Two of these side members, one on each side of 48 mm wide crossbars, carry a drone's camera from its yaw motor. With the yaw axis at x = 0 and the pitch axis at z = 0, the crossbars have M3 threads at x = ±15, z = 95 (yaw motor); x = 111, z = ±15 (pitch motor); and x = -91, z = ±8 (far bearing), while a controller case needs holes at (71, 78.5) and (89, 59.5). The camera tilts 30 degrees each way and its top sweeps up to 65 mm above the pitch axis; the pair carries at most 47 N, and 200 are needed a year.

All the fixings lie in one plane, so each cheek can be a flat plate, and the crossbars turn two of them into a stiff box. I laser-cut it from 2.5 mm 6061, outline and eight 3.4 mm holes together. Both sides use the same piece.

The outline is an arch from the far bearing, over the camera, to the pitch motor. Its inner edge runs 84 mm above the pitch axis, 19 mm clear of the camera's sweep. The top band is 16 mm deep.

One cheek takes about 12 N at each end. On a lever of 111 mm that is 1.3 N m, and the band's 107 mm³ give some 12 MPa, or a little more at the screw holes. Strength is no issue; I keep the depth for stiffness.

The shoulder on the motor's side is broader, to take the controller's two holes. Bends in the outline have a 16 mm radius and the ends 5 mm.

The part in build123d (millimetres):

```python
"""Yoke cheek, drawn flat: X = 0 is the yaw axis, Y is the height above the pitch axis (z in the brief), and Z is the thickness.
FLOOR_Z, GIMBAL_Z and the heights worked out from FLOOR_Z are above the ground that the drone stands on."""

import math
from build123d import *

M3_CLEAR = 3.4
FLOOR_Z = 297  # underside of the battery bay
PAYLOAD_SPACER = 35
HANGER = 30
DAMPER_PLATE_T = 2
DAMPER_GAP = 24  # between the plates
LOWER_PLATE_Z = FLOOR_Z - PAYLOAD_SPACER - DAMPER_PLATE_T
UPPER_PLATE_Z = LOWER_PLATE_Z + DAMPER_PLATE_T + DAMPER_GAP
MOUNT_H = 28
TORQUER_L = 24
YAW_TOP = UPPER_PLATE_Z - HANGER - MOUNT_H
YAW_FOOT = YAW_TOP - TORQUER_L
GIMBAL_Z = 106  # pitch and roll axes
RING_FLATS = 168  # across the octagon
BLOCK_T = 6
CHEEK_T = 2.5
PIVOT_GAP = 4
MOTOR_BLOCK_SCREW = 15
PIVOT_BLOCK_SCREW = 8
MOTOR_BLOCK_X = RING_FLATS / 2 + TORQUER_L
PIVOT_BLOCK_X = -RING_FLATS / 2 - PIVOT_GAP
CHEEK_OUT = ((-99, -16), (-99, 62), (-62, 100), (72, 100), (118, 52), (118, -22))  # about the pitch axis
CHEEK_IN = ((101, -22), (101, 36), (58, 84), (-54, 84), (-85.5, 52), (-85.5, -16))
CHEEK_BEND_R = 16
CHEEK_END_R = 5
DRIVER_AT = (80, 69)
DRIVER_TILT = 47
DRIVER_SCREW = 13


def polar(radius, angle):
    return radius * math.cos(math.radians(angle)), radius * math.sin(math.radians(angle))


DRIVER_HOLES = [(DRIVER_AT[0] + x, DRIVER_AT[1] + z) for x, z in (polar(s * DRIVER_SCREW, -DRIVER_TILT) for s in (-1, 1))]
CHEEK_HOLES = [*((s * MOTOR_BLOCK_SCREW, YAW_FOOT - BLOCK_T / 2 - GIMBAL_Z) for s in (-1, 1)),
               *((MOTOR_BLOCK_X + BLOCK_T / 2, s * MOTOR_BLOCK_SCREW) for s in (-1, 1)),
               *((PIVOT_BLOCK_X - BLOCK_T / 2, s * PIVOT_BLOCK_SCREW) for s in (-1, 1)), *DRIVER_HOLES]

with BuildPart() as cheek:
    with BuildSketch() as outline:
        Polygon(*CHEEK_OUT, *CHEEK_IN, align=None)
        fillet([v for v in outline.vertices() if v.Y > 0], CHEEK_BEND_R)
        fillet([v for v in outline.vertices() if v.Y < 0], CHEEK_END_R)
        with Locations(*CHEEK_HOLES):
            Circle(M3_CLEAR / 2, mode=Mode.SUBTRACT)
    extrude(amount=CHEEK_T)

result = cheek.part
```
